Guides the piston rod where it leaves a pneumatic cylinder.
- Rod: ground stainless steel, 19.95 mm, sliding at up to 1 m/s and free to turn.
- Seat in the aluminium cap: 26 mm bore, 30 mm long, entered from outside and ending at a shoulder with a 22 mm hole. A groove 27 mm across takes up the last 3.3 mm before the shoulder.
- Side load up to 510 N, from tooling on the extended rod.
- Air pressure from the cylinder's side, up to 12 bar, must not drive it out.
- Greased once, at assembly, for life.
- -20 to +80 °C.
- 20,000 a year, fitted with a press.

With one greasing for life, I want a material that slides well on steel when little grease is left. Acetal does, and it moulds cheaply. Over the full 30 mm, less the grease grooves, 510 N gives about 1 MPa. At 1 m/s that is a high duty for acetal, so wear needs a test.

Two grooves inside, 21 mm across and 2 mm wide, store grease.

The outside is 0.08 mm larger than the seat. Acetal shrinks more than aluminium: over 40 degrees of cooling a 26 mm diameter loses about 0.09 mm of fit, so at -20 °C the press fit is gone. A barb of 26.6 mm at the inner end therefore snaps into the groove and holds against the air.

The hole is 20.15 mm before pressing. If the bore closes by the whole press fit, 0.12 mm of play is left on the rod.

Moulding alone won't hold these fits, so bore, grooves, outside and barb are turned in one holding.

The part in build123d (millimetres):

```python
"""Rod bearing. Pressed to the shoulder in the cap, where its barb snaps into a groove."""

from build123d import *

LEAD = 0.5  # lead-in of bores and seats
ROD_D = 20
BEARING_D = 26
BEARING_L = 30
BEARING_PRESS = 0.08
BEARING_PLAY = 0.15  # over the nominal 20 mm, before pressing in
GREASE_GROOVE = (21, 2)  # diameter and width
GREASE_GROOVES_AT = (9, 19)
BARB_D = 26.6  # holds the bearing when cold loosens its press fit
BARB_L = 3
BARB_LAND = 1


def half_section(points, rounds=()):
    """A section to revolve about Z, through (radius, z) points; rounds are (point number, radius)."""
    with BuildSketch(Plane.XZ, mode=Mode.PRIVATE) as section:
        with BuildLine():
            Polyline(*points, close=True)
        make_face()
        for k, radius in rounds:
            fillet(section.vertices().sort_by_distance((*points[k], 0))[0], radius)
    return section.sketch


def ring_section(inner_d, outer_d, start, length):
    return half_section([(inner_d / 2, start), (outer_d / 2, start), (outer_d / 2, start + length), (inner_d / 2, start + length)])


hole, outer, barb_from = (ROD_D + BEARING_PLAY) / 2, (BEARING_D + BEARING_PRESS) / 2, BEARING_L - BARB_L
with BuildPart() as bearing:
    revolve(half_section([(hole, 0), (outer, 0), (outer, barb_from), (BARB_D / 2, barb_from), (BARB_D / 2, barb_from + BARB_LAND),
                          (outer - LEAD / 2, BEARING_L), (hole + LEAD, BEARING_L), (hole, BEARING_L - 2 * LEAD)]))
    for start in GREASE_GROOVES_AT:
        revolve(ring_section(ROD_D, GREASE_GROOVE[0], start, GREASE_GROOVE[1]), mode=Mode.SUBTRACT)

result = bearing.part
```
